Please design the foot that carries the camera head above the mower's nose. It has to hold the cameras' aim against vibration; the head weighs under 0.3 kg.

Coordinates: x to the left, y to the tail, z up from the floor. The shell's seat is a plane at z = 202 where y = -141, rising 12 degrees toward the tail. Its recess runs from y = -141 to -38 and widens from 87 to 99 mm; the middle 44 mm of its front edge is set back by 7 mm. Upright screw bosses for 3.5 mm screws lie at (±34, -131) and (±40, -47). A cable hatch of 36 x 26 mm is centred at (-4, -110).

The head's floor is at z = 235 at its front edge, y = -124, and rises 1 degree toward the tail. Two bosses, 6.6 mm across, hang from it down to z = 227 at (±15, -86) and take 2.9 mm screws from below. An 11 mm cable grommet enters at (12, -108). Rain and sun; 60,000 a year.

A plastic neck could creep in the sun and let the cameras droop, so the base is a painted A380 die casting. All its holes are cast, and the die parts along the sloping foot.

A 3 mm plate follows the seat and fills the recess. Its edge would drag in the die if it stood upright, so it narrows upward by 2 degrees from the seat, which takes 0.1 mm off each side at the top. From it rises a hollow neck, 56 x 54 mm at z = 202, with walls of about 2.6 mm that lean in 6 degrees. The neck is wide enough to span the hatch, so the cable comes up inside it, out of the rain.

In the neck's roof two wells, 7.4 mm across, take the head's bosses with 0.4 mm to spare all round, and their floors set its height. The screws come up through these 2.5 mm floors, so no head shows. Their 3.2 mm holes locate the head to 0.15 mm each way, or 0.6 degrees of turn. Pads 5 mm above the sloping seat give the four upright screws level faces. Four low fins run along each side of the neck.

CAD program (CadQuery, mm):

```python
"""Pod base."""

import math
import cadquery as cq

SIDES = (1, -1)
POD_SEAT_Y, POD_SEAT_Z, POD_SLOPE = -141, 202, 12
POD_FOOT = [(22, -134, 3), (25, -141, 3), (43, -141, 6), (49, -38, 6)]
POD_SCREWS = [(s * x, y) for s in SIDES for x, y in ((34, -131), (40, -47))]
POD_FRONT = -124
POD_Z = 252
POD_FACE = [(30, -17, 30), (57, -10, 6), (57, 8, 6), (28, 17, 30)]  # x, z about the lens line
POD_NECK_SCREWS = [(-15, -86), (15, -86)]
POD_CABLE = (12, -108)


def tan(degrees):
    return math.tan(math.radians(degrees))


def both(half):
    """A whole outline from its left half."""
    return [*half, *((-p[0], *p[1:]) for p in reversed(half))]


def rect(width, length, radius=0, x=0, y=0):
    return [(x + i * width / 2, y + j * length / 2, radius) for i, j in ((1, -1), (1, 1), (-1, 1), (-1, -1))]


def inset(points, by):
    """The corners of an outline whose sides have moved inward; by is one distance, or one for each corner."""
    at = [cq.Vector(p[0], p[1], 0) for p in points]
    out = []
    for k, p in enumerate(points):
        u, v = (at[k] - at[k - 1]).normalized(), (at[(k + 1) % len(at)] - at[k]).normalized()
        step = by[k] if isinstance(by, list) else by
        corner = at[k] + cq.Vector(0, 0, 1).cross(u + v) * (step / (1 + u.dot(v)))
        out.append((corner.x, corner.y, p[2] - math.copysign(1, u.cross(v).z) * step))
    return out


def sketch(points, z=0):
    """A closed outline of lines and corner arcs, at height z."""
    at, corners = [cq.Vector(p[0], p[1], 0) for p in points], []
    for k, (_, _, radius) in enumerate(points):
        u, v = (at[k - 1] - at[k]).normalized(), (at[(k + 1) % len(at)] - at[k]).normalized()
        half = u.getAngle(v) / 2
        reach = radius / math.tan(half)
        arc = (
            at[k] + u * reach,
            at[k] + (u + v).normalized() * (radius / math.sin(half) - radius),
            at[k] + v * reach,
        )
        corners.append([(p.x, p.y) for p in arc])
    outline = cq.Workplane("XY", origin=(0, 0, z)).moveTo(*corners[0][2])
    for start, middle, end in corners[1:] + corners[:1]:
        outline = outline.lineTo(*start).threePointArc(middle, end)
    return outline.close()


def prism(points, z0, z1, draft=1.0):
    """The outline at z0, drawn up to z1 and narrowing on the way."""
    return sketch(points, z0).extrude(z1 - z0, taper=draft)


def pin(x, y, z0, z1, d, draft):
    """A boss or hole from z0 to z1, d across at z1 and widening toward z0."""
    length, way = abs(z1 - z0), math.copysign(1, z1 - z0)
    return cq.Solid.makeCone(
        d / 2 + length * tan(draft), d / 2, length, cq.Vector(x, y, z0), cq.Vector(0, 0, way)
    )


def below(plane, offset=0):
    """A block that fills the space under a plane."""
    return cq.Workplane(plane).workplane(offset=offset).rect(400, 400).extrude(-200)


POD_SEAT = cq.Plane(origin=(0, POD_SEAT_Y, POD_SEAT_Z), xDir=(1, 0, 0), normal=(0, -tan(POD_SLOPE), 1))


def seat_height(y):
    return POD_SEAT_Z + (y - POD_SEAT_Y) * tan(POD_SLOPE)


NECK = rect(56, 54, 7, y=-100)
POD_DRAFT = 1
POD_BOTTOM = POD_Z + POD_FACE[0][1]
NECK_TOP = cq.Plane(origin=(0, POD_FRONT, POD_BOTTOM - 0.1), xDir=(1, 0, 0), normal=(0, -tan(POD_DRAFT), 1))
NECK_WELL = POD_BOTTOM - 8


def pod_pad(y):
    return seat_height(y) + 5


FOOT_DRAFT, FOOT_START = 2, POD_SEAT_Z - 1
# The outline starts wider, by its depth under the seat, so that the drafted edge has its full size on the slope
FOOT = inset(both(POD_FOOT), [(FOOT_START - seat_height(y)) * tan(FOOT_DRAFT) for _, y, _ in both(POD_FOOT)])


base = prism(FOOT, FOOT_START, 240, FOOT_DRAFT).intersect(below(POD_SEAT, 3))
base = base.union(prism(NECK, POD_SEAT_Z, 240, 6).intersect(below(NECK_TOP)))
for k in range(4):  # cooling fins
    for s in SIDES:
        fin = (
            cq.Workplane("XY", origin=(s * (29.6 + 3.6 * k), -88 + k, POD_SEAT_Z + 4))
            .rect(2.2, 64 - 3 * k)
            .extrude(232 - (POD_SEAT_Z + 4), taper=0.7)
        )
        base = base.union(fin.intersect(below(POD_SEAT, 9.5 - k)))
for x, y in POD_SCREWS:
    base = base.union(cq.Workplane(obj=pin(x, y, seat_height(y) - 2, pod_pad(y), 9, 3)))
base = base.cut(below(POD_SEAT))
base = base.cut(prism(inset(NECK, 2.6), POD_SEAT_Z, POD_BOTTOM - 2.6, 6))
for x, y in POD_NECK_SCREWS:
    base = base.union(cq.Workplane(obj=pin(x, y, POD_BOTTOM - 1, NECK_WELL - 2.5, 11, 3)))
for x, y in POD_NECK_SCREWS:
    base = base.cut(cq.Workplane(obj=pin(x, y, POD_BOTTOM + 2, NECK_WELL, 7.4, 3)))
    base = base.cut(cq.Workplane(obj=pin(x, y, NECK_WELL - 2.5, NECK_WELL, 3.2, 4)))
for x, y in POD_SCREWS:
    base = base.cut(cq.Workplane(obj=pin(x, y, seat_height(y) - 1, pod_pad(y), 3.8, 3)))
base = base.cut(cq.Workplane(obj=pin(*POD_CABLE, POD_BOTTOM - 3, POD_BOTTOM + 1, 11, 4)))

result = base
```
